Requirements for the motor pinion of a cleaning robot's wheel drive, the first of three reductions:

- Fits a knurled motor shaft of 2 mm; the shaft ends 6.8 mm above the motor's mounting datum
- Drives a nylon gear of 46 teeth, module 0.7, 20° pressure angle, profile shift −0.3, whose teeth lie 2.6 to 6.6 mm above the same datum
- Centre distance 20.3 mm; reduction 46:12
- Speed 4,600 rpm in use, 5,400 unloaded; torque up to 15 mN m when the wheel stalls
- Greased, in a closed case; it should run quietly in a living room
- Two per robot: 60,000 a year

Twelve teeth at 20° would be undercut: a standard tooth needs about 17. A profile shift of (17 − 12)/17 = 0.29 cures that, so I take +0.3. It cancels the mating gear's −0.3 and keeps the centre distance at 20.3 mm.

The load is small. 15 mN m at a 4.2 mm pitch radius is 3.6 N, or about 4 MPa at the tooth root. Acetal carries that easily, and it runs quietly and wears little against nylon.

The teeth are 4.6 mm long against the gear's 4 mm. Ending flush with the shaft, they overlap the gear on both sides, so a small error in pressing on costs no tooth contact.

The bore is 1.96 mm, a press fit on the knurled shaft, with 2.6 mm of material up to the tooth roots. The straight profile lies wholly in one mould half, so no parting line crosses the teeth.

CAD program (FreeCAD, mm):

```python
"""Wheel pinion. z = 0 is its end toward the motor, 2.2 mm above the motor's mounting datum."""

import math
import FreeCAD as App
import Part
from FreeCAD import Vector

MODULE = 0.7
PINION = 12
FACE = 4
SHIFT = 0.3
BACKLASH = 0.1


def polar(radius, angle):
    return Vector(radius * math.cos(math.radians(angle)), radius * math.sin(math.radians(angle)), 0)


def teeth(count, shift, half_step=False):
    """Involute spur teeth, 20 degrees, with one tooth (or gap) on +x."""
    pitch, pressure = MODULE * count / 2, math.radians(20)
    base, tip, root = pitch * math.cos(pressure), pitch + MODULE * (1 + shift), pitch - MODULE * (1.25 - shift)
    thick = MODULE * (math.pi / 2 + 2 * shift * math.tan(pressure)) - BACKLASH / 2

    def half(r):
        roll = math.acos(min(base / r, 1))
        return math.degrees(thick / (2 * pitch) + math.tan(pressure) - pressure - math.tan(roll) + roll)

    start, step, edges = max(base, root), 360 / count, []
    for k in range(count):
        mid = step * (k + half_step / 2)
        if root < start:
            edges.append(Part.makeLine(polar(root, mid - half(root)), polar(start, mid - half(start))))
        edges.append(Part.Arc(*[polar(r, mid - half(r)) for r in (start, (2 * start + tip) / 3, tip)]).toShape())
        edges.append(Part.makeLine(polar(tip, mid - half(tip)), polar(tip, mid + half(tip))))
        edges.append(Part.Arc(*[polar(r, mid + half(r)) for r in (tip, (2 * start + tip) / 3, start)]).toShape())
        if root < start:
            edges.append(Part.makeLine(polar(start, mid + half(start)), polar(root, mid + half(root))))
        edges.append(Part.makeLine(polar(root, mid + half(root)), polar(root, mid + step - half(root))))
    return Part.Face(Part.Wire(edges))


bore = 1.96

pinion = teeth(PINION, SHIFT, True).extrude(Vector(0, 0, FACE + 0.6))
pinion = pinion.cut(Part.makeCylinder(bore / 2, FACE + 0.6))

result = pinion
Part.show(result)
```
